Two arms hold the handle bar of a waffle iron's lid, one at each end. Take the bar's axis as datum: the bar is 20 mm thick with an M5 thread in its end, which lies flush with the outside of the lid's side wall. The lid's side wall begins 62 mm behind it and runs from 20 mm below to 20 above; it has 5.5 mm holes 80 and 117 behind the axis, level with it. An 8 mm screw head sits on the same wall, 97 behind and 14 below, and must stay reachable. Users lean on the bar with 150 N, at worst all of it at one arm, in steam and grease, and touch the edges daily. That makes 6,000 arms a year.

Since the load lies in the plane of the wall, a flat plate is enough: 430 stainless, 2.5 mm, laser cut and tumbled to take off the edges. With no bend in it, one shape serves both sides.

The front is a 22 mm eye, 1 mm larger than the bar all round. The lower edge runs straight, 9 mm below the axis, and passes the screw head with 1 mm to spare. Height for strength therefore goes upwards, in an arc that peaks 15 mm above the axis and stays below the lid's top.

The moment is greatest at the first lid screw: 150 N x 80 mm = 12,000 Nmm. There the arm is 24 mm high less its hole, a section modulus of about 207 mm³, which gives 58 MPa. The rear corners are rounded to 5 mm.

CAD program (FreeCAD, mm):

```python
"""Handle arm."""

import FreeCAD as App
import Part
from FreeCAD import Vector

CLEAR = {3: 3.4, 4: 4.5, 5: 5.5, 8: 9}  # clearance holes
ARM_T, EYE_D, ARM_L, ARM_LOW, ARM_TAIL, ARM_ARCH, ARM_R = 2.5, 22, 127, 9, 7, 15, 5
ARM_HOLES = (80, 117)  # from the bar


def upright_edges(shape, x_min, x_max):
    """Edges parallel to Z with x between the two limits."""
    found = []
    for edge in shape.Edges:
        if len(edge.Vertexes) != 2:
            continue
        a, b = (v.Point for v in edge.Vertexes)
        upright = abs(a.x - b.x) < 1e-4 and abs(a.y - b.y) < 1e-4
        if upright and x_min < a.x < x_max:
            found.append(edge)
    return found


sides = Part.makePolygon([
    Vector(0, 0, 0),
    Vector(0, -ARM_LOW, 0),
    Vector(ARM_L, -ARM_LOW, 0),
    Vector(ARM_L, ARM_TAIL, 0),
])
arch = Part.Arc(
    Vector(ARM_L, ARM_TAIL, 0),
    Vector(0.55 * ARM_L, ARM_ARCH, 0),
    Vector(0, 0, 0),
).toShape()
arm = Part.Face(Part.Wire(sides.Edges + [arch])).extrude(Vector(0, 0, ARM_T))
arm = arm.makeFillet(ARM_R, upright_edges(arm, ARM_L - 0.01, ARM_L + 0.01))
eye = Part.makeCylinder(EYE_D / 2, ARM_T)

arm = arm.fuse(eye).removeSplitter()
arm = arm.makeFillet(2, upright_edges(arm, 0, EYE_D))
for u in (0, *ARM_HOLES):
    arm = arm.cut(Part.makeCylinder(CLEAR[5] / 2, ARM_T + 2, Vector(u, 0, -1)))

result = arm
Part.show(result)
```
